Two identical side plates carry each wheel of a small robot; 80 are needed a year. Use the axle as the datum, 40 mm above the floor. The plate's inner face is 34 mm from the wheel's middle, its outer face at most 43 mm.

Axle and drive shaft, the latter 120 mm higher, each run in an 8 x 22 x 7 mm bearing whose outer face is flush with the plate's outer face. The outer rings are 19 mm inside, and spacers and hubs up to 15 mm across pass through. A belt joins the shafts. Its tensioner hangs on an M5 screw 60 mm up and 21.5 mm to the side, and needs 2 mm of travel each way. An M5 cross tie sits 47 mm up.

The plate slides up into a channel 62.7 mm wide and 9.7 mm deep, which holds it on both faces from 70 to 177.3 mm. Two M5 screws hold it at 165 mm, 23 mm to each side, inside 8 mm bushes that enter it by 2.2 mm.

At the axle, each plate takes up to 89 N upward and 39 N sideways.

Sideways bending is greatest at the channel's mouth, 70 mm above the axle. Just over it the window leaves 38 mm of the 62 mm width, and even there a 9 mm plate sees at most 39 x 70 / (38 x 9² / 6) = 5.3 MPa. PETG stands that when it is printed flat, so that bending runs along the layers.

The belt's centres must be true, and a print shrinks. I leave 0.4 mm of stock on every wall and mill outline, seats and holes in one set-up.

Both bearing seats are 7 mm deep and open outward. The remaining 2 mm lip has a 17 mm hole: it holds the outer ring and lets the spacer through. M5 inserts sit under the bushes. The tensioner gets a slot.

The toe is rounded to 18 mm, which leaves 7 mm round the axle's seat and 22 mm to the floor. Chamfered top corners help the plate into its channel. There is also a 24 mm square window between the shafts.

CAD program (build123d, mm):

```python
"""Leg. Origin on the axle, the inner face on z = 0."""

import math
from build123d import *

SIDES = (-1, 1)
CLEAR = {3: 3.4, 4: 4.5, 5: 5.5}  # clearance holes
SLIP = 0.2  # play of a printed face that is pushed together
LEAD_IN = 0.5
PRESS = 0.05
B608 = (8, 22, 7, 12.5, 19)
SEAT_608 = B608[1] - PRESS
POD_FLAT = 47
WHEEL_D = 80
AXLE_Z, CROSS_Z, TIE_Z, LEG_SCREW_Z, LEG_TOP = WHEEL_D / 2, 160, 87, 205, 217
LEG_W, LEG_T, LEG_Y, LEG_TOE_R, LEG_KNEE = 62, 9, 34, 18, 18
LEG_OUT = LEG_Y + LEG_T
LEG_SCREW_X, SHAFT_WINDOW = 23, 17
BUSH_D = 8
BUSH_L = 6
BUSH_SEAT = BUSH_L - (POD_FLAT - LEG_OUT - SLIP)  # its depth in the leg: it seats when its flange has drawn the channel's outer wall on to the leg
LEG_WINDOW, LEG_WINDOW_Z = (24, 24), 130
BELT_CENTRES = CROSS_Z - AXLE_Z
IDLER_X, IDLER_Z, IDLER_TRAVEL = 21.5, 100, 2  # so far each way in the leg's slot, which takes up 0.7 mm of belt


def polar(radius, angle):
    return radius * math.cos(math.radians(angle)), radius * math.sin(math.radians(angle))


def turned(*outline):
    """A solid of revolution about Z from its half section, as (radius, height) corners."""
    with BuildPart() as body:
        with BuildSketch(Plane.XZ):
            with BuildLine():
                Polyline(*outline, close=True)
            make_face()
        revolve(axis=Axis.Z)
    return body.part


def mouth(d, z, way, size=LEAD_IN):
    """The lead-in of a bore that opens upward (way 1) or downward (way -1) at z."""
    return turned((0, z), (d / 2 + size, z), (d / 2, z - way * size), (0, z - way * size))


top, toe, seat_mouth = LEG_TOP - AXLE_Z, polar(LEG_TOE_R, -25), mouth(SEAT_608, 0, 1)
with BuildPart() as leg:
    with BuildSketch():
        Polygon((-LEG_W / 2, top), (-LEG_W / 2, LEG_KNEE), (-toe[0], toe[1]), toe, (LEG_W / 2, LEG_KNEE), (LEG_W / 2, top), align=None)
        chamfer(vertices().group_by(Axis.Y)[-1], 2)
        fillet([v for v in vertices() if abs(v.Y - LEG_KNEE) < 0.1], LEG_TOE_R)
        Circle(LEG_TOE_R)
        with Locations((0, LEG_WINDOW_Z - AXLE_Z)):
            RectangleRounded(*LEG_WINDOW, 6, mode=Mode.SUBTRACT)
        with Locations((IDLER_X, IDLER_Z - AXLE_Z)):
            SlotCenterToCenter(2 * IDLER_TRAVEL, CLEAR[5], mode=Mode.SUBTRACT)
    extrude(amount=LEG_T)
    with Locations((0, 0, LEG_T), (0, BELT_CENTRES, LEG_T)):  # seats of 608 bearings
        CounterBoreHole(SHAFT_WINDOW / 2, SEAT_608 / 2, B608[2])
        add(seat_mouth, mode=Mode.SUBTRACT)
    with Locations((0, TIE_Z - AXLE_Z)):
        Hole(CLEAR[5] / 2)
    with Locations(*[(s * LEG_SCREW_X, LEG_SCREW_Z - AXLE_Z, LEG_T) for s in SIDES]):
        CounterBoreHole((5 + 1) / 2, BUSH_D / 2, BUSH_SEAT)  # an M5 insert under each bush

result = leg.part
```
